Cutting oil and chips fall on this roof over the motor of a pipe threading machine, and it must shed them forward into a chip tray. It sits in a steel tray that slopes down 2.5 degrees to the front. Lengths run from the tray's front end, heights from its underside. The tray is 292 mm wide inside, with a 2 mm floor and 2 mm inside bends. Its floor is open from 152 mm back to the headstock's face at 325 mm, between kerbs 12 mm high. The chip tray's rim ends at 148 mm and is 16 mm high. A foam strip, 5 mm thick, must seal against the headstock. Above, a turning wheel comes down to 27.5 mm between 280 and 312 mm, and a valve to 24 mm as far back as 173 mm. One side wall has 4.5 mm holes at 240 and 300 mm, 12 mm up. Volume: 1,500 a year. It must come out for service.

The deck is one piece of 1.5 mm S235, bent on a press brake and painted. Folded sides and a folded rear lip stiffen it without welding.

It starts at 140 mm, so it overhangs the chip tray's rim by 8 mm, and its underside passes 0.5 mm above that rim. From there it rises 2.5 degrees more than the tray, 5 degrees in all. At 3.5 degrees more it would touch the turning wheel; as it is, about 2 mm remain.

The sides are 291.4 mm apart outside and stand in the tray's bends, which set the height. Two 3.3 mm holes in one side take self-tapping screws through the tray's wall, so once the carriage and rails are off, the deck slides 75 mm forward from under the wheel and lifts out. The rear lip is 12 mm deep and ends just under 4 mm from the headstock, which squeezes the 5 mm foam by about a quarter.

The part in CadQuery (millimetres):

```python
"""Drip deck. Roofs the motor's room and drains into the chip tray; its flanges stand in the tray's bends, and its lip carries a seal.
Drawn upside down: x runs back from the deck's front edge, and z runs down from its top face."""

import math
import cadquery as cq

SHEET = 2
TRAY_HALF = 148
DECK_X = 140
DECK_Z = 18
DECK_L = 181.5
DECK_HALF = 145.7
DECK_RISE = 2.5
DECK_SHEET = 1.5
DECK_LIP = 12


def channel(half, height, thick, length):
    """A floor with two flanges, bent on a radius of one thickness."""
    outer = (
        cq.Workplane("YZ")
        .center(0, height / 2)
        .rect(2 * half, height)
        .extrude(length)
        .edges("|X and <Z")
        .fillet(2 * thick)
    )
    inner = (
        cq.Workplane("YZ")
        .center(0, thick + height / 2)
        .rect(2 * (half - thick), height)
        .extrude(length)
        .edges("|X and <Z")
        .fillet(thick)
    )
    return outer.cut(inner)


DECK_SCREWS = [(x, TRAY_HALF, 12) for x in (240, 300)]
DECK = (
    cq.Location((DECK_X, 0, DECK_Z))
    * cq.Location((0, 0, 0), (0, 1, 0), -DECK_RISE)
    * cq.Location((0, 0, 0), (1, 0, 0), 180)
)

t, bend = DECK_SHEET, 2 * DECK_SHEET
deck = channel(DECK_HALF, 30, t, DECK_L - bend)

# the flanges' sloping tops
above = (
    cq.Workplane(cq.Plane(DECK.inverse * cq.Location((0, 0, SHEET + 1))))
    .rect(1000, 1000)
    .extrude(-100)
)
deck = deck.cut(above)

# the lip, turned up at the end of the floor
x0 = DECK_L - bend
s = math.sqrt(0.5)
lip = (
    cq.Workplane("XZ")
    .moveTo(x0, 0)
    .threePointArc((x0 + bend * s, bend - bend * s), (DECK_L, bend))
    .lineTo(DECK_L, DECK_LIP)
    .lineTo(DECK_L - t, DECK_LIP)
    .lineTo(DECK_L - t, bend)
    .threePointArc((x0 + t * s, bend - t * s), (x0, t))
    .close()
    .extrude(DECK_HALF - bend, both=True)
)
deck = deck.union(lip)

# screw holes in one flange
holes = [(DECK.inverse * cq.Location(at)).toTuple()[0] for at in DECK_SCREWS]
screws = (
    cq.Workplane("XZ", origin=(0, -TRAY_HALF, 0))
    .pushPoints([(x, z) for x, y, z in holes])
    .circle(3.3 / 2)
    .extrude(-5)
)
result = deck.cut(screws)
```
